- Screws onto a cable gland's body, closes its ring of fingers on the seal, and carries two clamp jaws that hold the cable. A 14 mm cable must pass.
- Heights are from the top of the body's flange. Outside thread 23.5 x 2 mm, right hand, full from 1.3 to 12 mm. Finger tips at 21 mm, 18.7 mm in diameter; they must close to 14.5 mm or less.
- The jaws close from opposite sides, square to the cable. Each is 9.2 mm tall, with a tongue 16.2 mm wide. Their ears start 12.1 mm from the cable's axis and may move in 3.4 mm.
- Each jaw has two thread-forming screws, 2.5 mm in diameter, 21.4 mm apart, reaching 8.5 mm past the ear. Opposite screws share a line.
- Turned with a 27 mm spanner.
- Loads: 4 N m on the cap, 0.4 N m per screw, 100 N pull and 0.3 N m twist on the cable.
- No metal inserts. Annual need: 200,000.

Inside, a 40° cone narrows from 21.1 to 14.4 mm and closes the finger tips by 1.7 mm for each millimetre of travel, until they reach its mouth. It first touches them with the skirt 6.7 mm above the flange. A shoulder at the end of the thread lands on the body's thread 3.8 mm later, which ends the travel.

Two posts rise from the top, 16.6 mm apart, so the jaws' tongues slide between them with 0.2 mm each side. They are 17.4 mm long: opposite screws take up 2 x 8.5 = 17 mm when the jaws are shut, and their tips stay 0.4 mm apart. The 2 mm pilot holes run right through, with a lead-in at both ends. The jaws clear the cap's top by 1.3 mm.

PA6 lets the screws form their own threads. The cap is injection moulded: a core unscrews from the thread and cone, and two slides form the posts and pilot holes. The hexagon is drafted from its upper edge, where the mould parts. The cable mouth is 14.4 mm wide right up to a square top edge: a 0.3 mm chamfer there would widen it to 15 mm and couldn't leave this mould, as the core leaves downwards and the slides sideways.

CAD program (CadQuery, mm):

```python
"""Cap. Z = 0 is the skirt's lower edge, and the posts point up.

FLANGE_TOP, ROOT_Z, THREAD_END and CAP_Z are heights from the body's lower end, 15 mm below the top of its flange.
"""

from math import radians, tan
import cadquery as cq

DRAFT, LEAD_IN = 0.5, 0.3
SPANNER = 27
CAP_CORNERS = 29.9
CORNER_DROP = 0.3
PG_LENGTH = 10
FLANGE_H = 5
NECK_H = 13.2
FLANGE_TOP = PG_LENGTH + FLANGE_H
ROOT_Z = FLANGE_TOP + NECK_H
THREAD_D = 23.5
THREAD_END = ROOT_Z - 0.6
CAP_D, CAP_H, SKIRT_H, BAND_H = 26.2, 18, 5.3, 5.8
CAP_TOP_D, SHOULDER_H, POST_INSIDE, POST_NECK = 25, 1.2, 8.3, 12.3
CAP_GAP = 6.7  # skirt to flange when the cone meets the finger tips
CAP_TRAVEL = 3.8  # to the stop, where the empty sleeve has closed to under 9; 1 seals a cable of 14, 3.6 one of 10
CAP_Z = FLANGE_TOP + CAP_GAP
CAP_THREAD_H = THREAD_END - 2 * LEAD_IN - CAP_Z + CAP_TRAVEL
STOP_D, STOP_H = 21.3, 0.5  # this shoulder lands on the body's thread while the finger tips are still inside the cap
CONE_D, CONE_ANGLE, CONE_TOP, MOUTH_D = 21.1, 40, 16.8, 14.4  # backs the fingers to within 1 of their tips
CONE_FOOT = CONE_TOP - (CONE_D - MOUTH_D) / 2 / tan(radians(CONE_ANGLE))
POST_L, POST_END, POST_FLARE = 17.4, 13.4, 4
JAW_H = 9.2
JAW_GAP = 1.3
SCREW_SPACING = 21.4
JAW_BOTTOM = CAP_H + JAW_GAP
POST_TOP, SCREW_Z = JAW_BOTTOM + JAW_H, JAW_BOTTOM + JAW_H / 2
PILOT_D = 2


def taper(height, angle=DRAFT):
    return height * tan(radians(angle))


def faceted_band(flats, corners, height, lower=0, upper=0, draft=0):
    """A ring of flats, widest at the top, with blunted corners that are bevelled by lower and upper."""
    face = flats / 2 + 0.1
    band = (
        cq.Workplane("XZ")
        .polyline([(0, 0), (face, 0), (corners / 2 - taper(height, draft), lower), (corners / 2, height - upper),
                   (face, height), (0, height)])
        .close()
        .revolve()
    )
    # drawn at the top and extruded down, with corners on the Y axis
    x, y = flats / 2, flats / 2 * tan(radians(30))
    hexagon = (
        cq.Workplane(cq.Plane(origin=(0, 0, height), xDir=(1, 0, 0), normal=(0, 0, -1)))
        .polyline([(x, -y), (x, y), (0, 2 * y), (-x, y), (-x, -y), (0, -2 * y)])
        .close()
        .extrude(height, taper=draft)
    )
    return band.intersect(hexagon)


def cap_hollow():
    # thread, stop shoulder, closing cone and cable mouth, whose top edge is square so that the core can leave downwards
    return (
        cq.Workplane("XZ")
        .polyline([(0, 0), (THREAD_D / 2 + LEAD_IN, 0), (THREAD_D / 2, LEAD_IN), (THREAD_D / 2, CAP_THREAD_H),
                   (STOP_D / 2, CAP_THREAD_H + STOP_H), (CONE_D / 2, CONE_FOOT), (MOUTH_D / 2, CONE_TOP),
                   (MOUTH_D / 2, CAP_H), (0, CAP_H)])
        .close()
        .revolve()
    )


def cap_post():
    """It takes a clamp screw from either end."""
    half, centre = POST_L / 2, (SCREW_SPACING / 2, 0, SCREW_Z)
    post = (
        cq.Workplane("XZ")
        .moveTo(POST_INSIDE, CONE_TOP)
        .rect(POST_END - POST_INSIDE, POST_TOP - CONE_TOP, centered=False)
        .extrude(half, both=True, taper=DRAFT)
    )
    # its neck follows the cap's round top and flares out behind the jaws
    neck = (
        cq.Workplane("XZ")
        .polyline([(0, CONE_TOP), (POST_NECK, CONE_TOP), (POST_NECK, JAW_BOTTOM),
                   (POST_NECK + POST_FLARE, JAW_BOTTOM + POST_FLARE / 2), (POST_NECK + POST_FLARE, POST_TOP),
                   (0, POST_TOP)])
        .close()
        .revolve()
    )
    # drafted pilot hole with a lead-in at each end
    pilot = (
        cq.Workplane("XY", origin=centre)
        .polyline([(0, 0), (PILOT_D / 2 - taper(half), 0), (PILOT_D / 2, half - LEAD_IN),
                   (PILOT_D / 2 + LEAD_IN, half), (0, half)])
        .close()
        .revolve()
        .mirror("XZ", union=True)
    )
    return post.intersect(neck).cut(pilot)


r = CAP_D / 2
posts = cap_post().mirror("YZ", union=True)
# skirt and shoulder
cap = (
    cq.Workplane("XZ")
    .moveTo(0, CAP_H)
    .lineTo(0, 0)
    .lineTo(r - taper(SKIRT_H), 0)
    .lineTo(r, SKIRT_H)
    .lineTo(r, CAP_H - SHOULDER_H)
    .tangentArcPoint((CAP_TOP_D / 2, CAP_H), relative=False)
    .close()
    .revolve()
)
band = faceted_band(SPANNER, CAP_CORNERS, BAND_H, CORNER_DROP, CORNER_DROP, draft=DRAFT)

result = cap.union(posts).union(band.translate((0, 0, SKIRT_H))).cut(cap_hollow())
```
